- Aims a distance sensor at the floor behind a robot, so that it doesn't reverse off a step.
- Datum: the centre of a 17 mm cable hole in the upright rear panel, 2 mm thick, at its outer face, 582 mm above the floor.
- Panel threads: M4, 22 mm to the left and right of the datum.
- Sensor: 24 wide x 16 x 8 mm, with a 4 mm cable from its back. It looks out square to its face over 45 degrees, and nothing may stand in that view.
- Its axis should meet the floor about 585 mm behind the panel.
- Room: a fan's screws begin 22 mm below the datum, a door 44 mm above.
- Indoors, with an occasional splash. 20 a year.

From a height of about 570 mm, a spot 585 mm behind the panel means looking down at 45 degrees. The sensor's face sits 13 mm behind the panel and 10 mm below the hole, so the axis lands at 13 + 572 = 585 mm.

A tilted pocket, a cable way and a flange in one small piece suit powder printing in PA12: 20 a year pay for no mould, and the angle costs nothing.

The pocket is 16.4 x 24.4 mm and 8 mm deep, so the sensor lies flush and sees past the rim. The sensor is glued in, since the pocket opens downward and has 0.2 mm of play on each side. Its side walls are 2.8 mm thick. The flange is an oval of 58 x 14 mm, 5 mm thick, with two 4.5 mm holes. A 16 mm collar passes through the panel and lines the cut edge, and the cable runs through its 13 mm bore straight to the sensor's back. The body ends 17 mm below the datum, clear of the fan's screws.

CAD program (CadQuery, mm):

```python
"""Rear step holder. The origin is the datum; +x points down the panel and +z out from it."""

import math
import cadquery as cq

SIDES = (-1, 1)  # upper, lower end of the sensor's face
CLEAR = {3: 3.4, 4: 4.5, 5: 5.5, 6: 6.6, 8: 9}  # ISO 273 medium

PLATE_T = 6
REAR_DIP = 45
STEP_SENSOR, STEP_EYE, STEP_HOLES, STEP_EAR_T, STEP_PORT = (16, 24, 8), (10, 0, 13), 44, 5, 17


def facing(lean):
    l = math.radians(lean)
    return cq.Vector(math.cos(l), 0, math.sin(l))


face = cq.Plane(origin=STEP_EYE, xDir=facing(-REAR_DIP), normal=facing(90 - REAR_DIP))

high, wide, deep = STEP_SENSOR
brow, chin = (face.toWorldCoords((side * (high / 2 + 2), 0, 0)) for side in SIDES)
nape = brow.z + 2 - (brow.x + 9) * face.zDir.z / face.zDir.x

holder = (
    cq.Workplane("XZ")
    .polyline([(-9, 0), (chin.x, 0), (chin.x, chin.z), (brow.x, brow.z), (-9, nape)])
    .close()
    .extrude(wide / 2 + 3, both=True)
    .edges("|Y")
    .fillet(1)
)
ears = cq.Workplane("XY").slot2D(STEP_HOLES + 14, 14, 90).extrude(STEP_EAR_T)
liner = cq.Workplane("XY").circle((STEP_PORT - 1) / 2).extrude(-PLATE_T - 1)  # lines the cable's hole
holder = holder.union(ears).union(liner)

pocket = cq.Workplane(face).workplane(offset=-deep).rect(high + 0.4, wide + 0.4).extrude(deep + 1)
port = cq.Workplane("XY").workplane(offset=-PLATE_T - 1).circle((STEP_PORT - 4) / 2).extrude(PLATE_T + 1 + 10)
screws = (
    cq.Workplane("XY")
    .pushPoints([(0, -STEP_HOLES / 2), (0, STEP_HOLES / 2)])
    .circle(CLEAR[4] / 2)
    .extrude(STEP_EAR_T)
)

result = holder.cut(pocket).cut(port).cut(screws)
```
